Gear oil creeps from a pinion along the shaft toward a lip seal, and a ring between them has to throw it off at up to 5,000 rpm. Count from the shaft's end face, where the shaft is 17 mm across. Ahead of it the pinion's shank is 12.03 for 2.5 mm, then narrows to 10.4 at 5 mm; the teeth begin at 8 mm. The seal starts 7 mm behind the face, and a replacement seal must be pushed on over the ring from the pinion's side. No outside load acts on it. 2,000 are needed a year.

To fling oil, the ring only has to stand higher than the shaft. At 20 mm across it is 1.5 above it all round, and a new seal made for 17 mm still has only 3 mm to stretch.

The front edge is rounded to R1.5 for that seal, so the lip climbs a curve and not a corner. The back edge has a 0.5 chamfer.

It is 5 long, from the shaft's face to the start of the narrow neck, which leaves 3 mm free behind the teeth. The bore is 12, so it presses on the 12.03 shank by 0.03 over 2.2 mm at its back. That is enough with no load to carry. Both ends of the bore are broken by 0.3 to start the press straight.

C45 bar, turned, reamed and parted off, gives all of this.

CAD program (FreeCAD, mm):

```python
"""Collar. Z runs from the pinion toward the shaft: z = 0 is the rounded front end, and z = 5 lies on the shaft's end face."""

import FreeCAD as App
import Part
from FreeCAD import Vector

LEAD = 0.5  # lead-in chamfers
COLLAR_L = 5
SHANK_D = 12
COLLAR_D, COLLAR_R, COLLAR_BORE_EDGE = 20, 1.5, 0.3


def rims(shape, radius, *heights):
    """The circular edges of a radius about the Z axis, at the given heights."""
    return [
        e for e in shape.Edges
        if isinstance(e.Curve, Part.Circle)
        and abs(e.Curve.Radius - radius) < 1e-4
        and any(abs(e.Curve.Center.z - z) < 1e-4 for z in heights)
    ]


r, b, edge = COLLAR_D / 2, SHANK_D / 2, COLLAR_BORE_EDGE
collar = Part.makeCylinder(r, COLLAR_L).cut(Part.makeCylinder(b, COLLAR_L + 2, Vector(0, 0, -1)))
collar = collar.makeFillet(COLLAR_R, rims(collar, r, 0))
collar = collar.makeChamfer(LEAD, rims(collar, r, COLLAR_L))
collar = collar.makeChamfer(edge, rims(collar, b, 0, COLLAR_L))

result = collar
Part.show(result)
```
